The back section of a powered bed has a steel frame: a strong cross tube near the hinge, which the drive lifts, and a lighter one near the head. Four arms connect them, side by side across the bed. Design the arm.

- The strong tube's face is the datum. It is 25 mm high. The light tube's face is 394 mm away; that tube is 20 mm high.
- The tops of both tubes are level, and a plywood panel lies on them and on the arms.
- As the back leaves flat, the load and the section's own weight beyond the strong tube make a moment of about 260 N·m at the datum. With a single sleeper on one side, two arms may take all of it.
- The joints are permanent, and the frame must not rust in a damp bedroom.
- Yearly need: 80,000.

One arm has to take 130 N·m at its root. Square tube, 25 × 25 × 2 mm in S355, has a modulus of about 1,230 mm³, so the stress is 106 MPa, less than a third of yield. That leaves something for the weld and for people who drop onto the raised back.

The 25 mm height matches the strong tube, so top and bottom faces are flush there and the weld can run all round the end. At the light tube the arm reaches 5 mm lower, so its 2 mm lower wall hangs 3 mm clear below that tube and can't be welded to it. The weld there runs across the top and down both sides. Little of the load lies beyond the light tube, so this joint carries only a small part of the root's moment. The flat top supports the panel along its whole length.

The arm is cut square to 394 mm and has no holes, because the panel is bolted to the cross tubes. That leaves one saw cut at each end, with no drilling and no left or right hand. It is welded bare, and the finished frame is powder coated; the 3 mm slot under the light tube lets the pretreatment drain from the bore.

The model, in FreeCAD:

```python
"""Back arm.

It lies along x. The datum, the strong tube's face, is at x = -468, and the
light tube's face is at x = -862. z = 0 is at the arm's mid-height.
"""

import FreeCAD as App
import Part
from FreeCAD import Vector

BEARER, END_BEARER = (25, 25, 2), (30, 20, 2)
KNEE_X = 540
END_BEARER_X = 877
LUG_REACH = 72
BACK_FACE = -KNEE_X + LUG_REACH  # the strong tube's face, the datum
ARM_END = END_BEARER_X - END_BEARER[0] / 2


def rounded_bar(w, h, radius, start, end):
    bar = Part.makeBox(end - start, w, h, Vector(start, -w / 2, -h / 2))
    long_edges = [e for e in bar.Edges if e.BoundBox.XLength > (end - start) / 2]
    return bar.makeFillet(radius, long_edges)


def tube(section, start, end):
    w, h, wall = section
    bore = rounded_bar(w - 2 * wall, h - 2 * wall, 0.5 * wall, start, end)
    return rounded_bar(w, h, 1.5 * wall, start, end).cut(bore)


result = tube(BEARER, -ARM_END, BACK_FACE)
Part.show(result)
```
